This is the floor of a mower's electrics box. Positions are (distance from the centreline, right positive; distance back from the front edge), in mm.

- Side posts at ±410; a rear tube, leaning 5 degrees, 174 back at floor level. A 40 mm cross tube supports the floor from below, centred 139 back.
- Track motors fill both front corners, outward of ±276 and up to 65 back.
- A 2 mm wall, folded at 2 mm inside radius, stands on the front outline. 2 mm end walls stand on the floor from ±404 to ±406.
- M5 units: breaker (-8; 32, 96), terminal block (33, 97; 64), fuse box (38, 102; 107), controller (130, 246; 17, 105), regulator (-377, -293; 104).
- M6 battery rods: (-247, -43; 83.5).
- Contents 17 kg, with 3 g bumps. Water that gets in must run out.
- 300 a year.

The outline is a shallow T. It is 820 mm wide at the rear, and steps in to ±270 mm ahead of a line 70 mm back, which leaves about 5 mm to each motor. Its corners have radii of 4 and 2 mm, so that they follow the folded wall and leave an even edge to weld.

The contents press with 17 × 9.81 × 3 = 500 N in a bump. The cross tube and the rear tube carry the rear half, and the welded wall stiffens the front edge, so I take 2 mm DC01, which matches the wall for welding.

One laser cut makes everything: twelve 5.5 mm holes for the M5 screws, two of 6.6 mm for the battery rods and six 6 mm drains. The drains lie near all four corners of the wide part and the front corners of the narrow part, because on a slope water collects in a corner. Without a drain in the wide part's front corners, on a 20 degree slope that falls toward such a corner, water would stand about 26 mm deep before it reached the rear drain, and on the left the regulator would stand in it. The drains there, at (±399; 79), leave about 2 mm, which stops short of the regulator. The left one just fits between the end wall and the regulator.

The model, in build123d:

```python
"""Box floor. x to the right, y forward, z up; the front edge is at y = -321, the underside at z = 0."""

import math
from build123d import *

SHEET, SHEET_BEND = 2, 2  # covers: thickness and inside bend radius
TUBE = 30
CLEAR = {3: 3.4, 4: 4.5, 5: 5.5, 6: 6.6, 8: 9, 10: 11, 12: 13}  # clearance holes
FRAME_X = 440
INNER_X = FRAME_X - TUBE
LEAN = 5
REAR_TOP = (-546, 545)
BOX_X = INNER_X
BOX_NOTCH_X = 270
BOX_FRONT, BOX_NOTCH_Y, FLOOR_Z = -321, -391, 311
DRAIN_AT, DRAIN_D = [(u * x, y) for u in (1, -1) for x, y in ((390, -486), (399, -400), (255, -330))], 6
BATTERY_X = -145
BATTERY_Y = (-366, -443)
CLAMP_BOLTS = 204
BREAKER_AT, BREAKER_FEET = (-8, -385), [(0, -32), (0, 32)]
BLOCK_AT = (65, -385)
BLOCK_FEET = [(-32, 0), (32, 0)]
FUSES_AT = (70, -428)
FUSES_FEET = [(-32, 0), (32, 0)]
CONTROLLER_AT, CONTROLLER_FEET = (188, -382), [(u, v) for u in (-58, 58) for v in (-44, 44)]
REGULATOR_AT, REGULATOR_FEET = (-335, -425), [(-42, 0), (42, 0)]
SIDES = (1, -1)  # right, left


def cos(a):
    return math.cos(math.radians(a))


def tan(a):
    return math.tan(math.radians(a))


def rim_y(z, depth):
    """y at height z of the plane that lies depth inside the box's rear face."""
    return REAR_TOP[0] + (REAR_TOP[1] - z) * tan(LEAN) + depth / cos(LEAN)


def outline(*corners):
    """A sketch through corners (u, v) or (u, v, radius)."""
    area = sum(a[0] * b[1] - a[1] * b[0] for a, b in zip(corners, corners[1:] + corners[:1]))
    with BuildSketch() as sketch:
        Polygon(*[c[:2] for c in (corners if area > 0 else corners[::-1])], align=None)
        for corner in corners:
            if len(corner) > 2:
                fillet(sketch.vertices().sort_by_distance((*corner[:2], 0))[0], corner[2])
    return sketch.sketch


def holes(points, diameter, plane=Plane.XY):
    """Through holes, square to the plane."""
    with Locations(*[plane.location * Pos(*p) for p in points]):
        Cylinder(diameter / 2, 2000, mode=Mode.SUBTRACT)


def flat_piece(sketch, thickness, *drilled):
    """A plate with groups of holes (points, diameter)."""
    with BuildPart() as part:
        extrude(sketch, amount=thickness)
        for points, diameter in drilled:
            holes(points, diameter)
    return part.part


def moved(points, by):
    return [(p[0] + by[0], p[1] + by[1]) for p in points]


def box_plan(rear):
    outer, inner = SHEET_BEND + SHEET, SHEET_BEND
    return outline((-BOX_X, rear), (BOX_X, rear), (BOX_X, BOX_NOTCH_Y), (BOX_NOTCH_X, BOX_NOTCH_Y, inner), (BOX_NOTCH_X, BOX_FRONT, outer),
                   (-BOX_NOTCH_X, BOX_FRONT, outer), (-BOX_NOTCH_X, BOX_NOTCH_Y, inner), (-BOX_X, BOX_NOTCH_Y))


FLOOR_SCREWS = moved(BREAKER_FEET, BREAKER_AT) + moved(BLOCK_FEET, BLOCK_AT) + moved(CONTROLLER_FEET, CONTROLLER_AT) + moved(REGULATOR_FEET, REGULATOR_AT) + moved(FUSES_FEET, FUSES_AT)
CLAMP_AT = [(BATTERY_X + u * CLAMP_BOLTS / 2, sum(BATTERY_Y) / 2) for u in SIDES]

result = flat_piece(box_plan(rim_y(FLOOR_Z - SHEET, TUBE)), SHEET, (FLOOR_SCREWS, CLEAR[5]), (CLAMP_AT, CLEAR[6]), (DRAIN_AT, DRAIN_D))
```
